This piece is the back wall of a 1,080 mm wide manure fork, and also the base of the rail that carries its hydraulic grab. Heights are from the ground, and distances ahead from where its rear face meets the 100 mm level. The rear face leans 20° forward and carries the loader's mounting plates up to 421 mm along the slope. Its foot rests on a beam whose top is 100 mm up and runs from 28 to 108 mm ahead. End plates stand 1,064 mm apart; they and two upright plates 195 mm either side of the middle carry the prying. Lugs on the rail hold a ram that pushes back with 41 kN at mid-width, and hinges at the ends, whose axis is 277 mm ahead and 524 mm up. An arm eye of 34 mm radius turns on that axis. The fork works in slurry; 300 are needed a year.

The wall needs area, a seat on the beam and a stiff top edge, while the upright plates take the prying. One 5 mm S355 sheet does all three when it is laser-cut and folded, and that saves long seams at the foot and the rail.

- The foot turns forward in an 80 mm flange, of which 52 mm lies over the beam.
- The top turns forward at 558 mm up and ends 236 mm ahead. This leaves 7 mm to the turning arm eye.
- An 80 mm return flange drops from there. It gives the hinge lugs a front face to weld to, and makes the third side of a rail that a plate can close to a box.

All bends have an inside radius of 10 mm, twice the thickness, so that one setting serves them. The return flange needs a gooseneck punch. The sheet is painted after welding.

The part in OpenSCAD (millimetres):

```openscad
// Backplate.

$fn = 96;

SHEET = 5;
PLATE = 8;
WIDTH = 1080;
INNER = WIDTH - 2 * PLATE; // between the cheeks
TINE_BEAM_H = 100;
LEAN = 20;
BEND_R = 10;
TOP = 558;
RAIL_FRONT = 236;
RAIL_H = 80; // return flange, closed to a box by the rail plate
FOOT = 80; // bottom flange, lying on the tine beam
RAIL_LOW = TOP - RAIL_H;

// The y of the backplate's rear face at a height, or of a plane that far in front of it.
function back_y(z, depth = 0) = (z - TINE_BEAM_H) * tan(LEAN) + depth / cos(LEAN);

// The corners of the backplate's section, at a depth under its outer face.
function back_fold(depth) =
    let (low = TINE_BEAM_H + depth, high = TOP - depth, front = RAIL_FRONT - depth)
    [[FOOT, low], [back_y(low, depth), low], [back_y(high, depth), high], [front, high], [front, RAIL_LOW]];

// Points of an arc from angle a to angle b.
function arc(centre, r, a, b) =
    let (steps = ceil(abs(b - a) / 360 * $fn))
    [for (i = [0:steps]) let (t = a + (b - a) * i / steps) centre + r * [cos(t), sin(t)]];

// The same section line with its bends rounded; both faces of the sheet share the bend centres.
function bent_fold(depth) =
    let (
        ends = back_fold(depth),
        centres = back_fold(SHEET + BEND_R),
        radius = SHEET + BEND_R - depth,
        normals = [270, 180 - LEAN, 90, 0] // outward, of the foot, back, top and rail flange
    )
    [
        ends[0],
        for (i = [1:3]) each arc(centres[i], radius, normals[i - 1], normals[i]),
        ends[4]
    ];

function reversed(points) = [for (i = [len(points) - 1:-1:0]) points[i]];

module plate() {
    rotate([90, 0, 90])
        linear_extrude(height = INNER, center = true)
            polygon(concat(bent_fold(0), reversed(bent_fold(SHEET))));
}

plate();
```
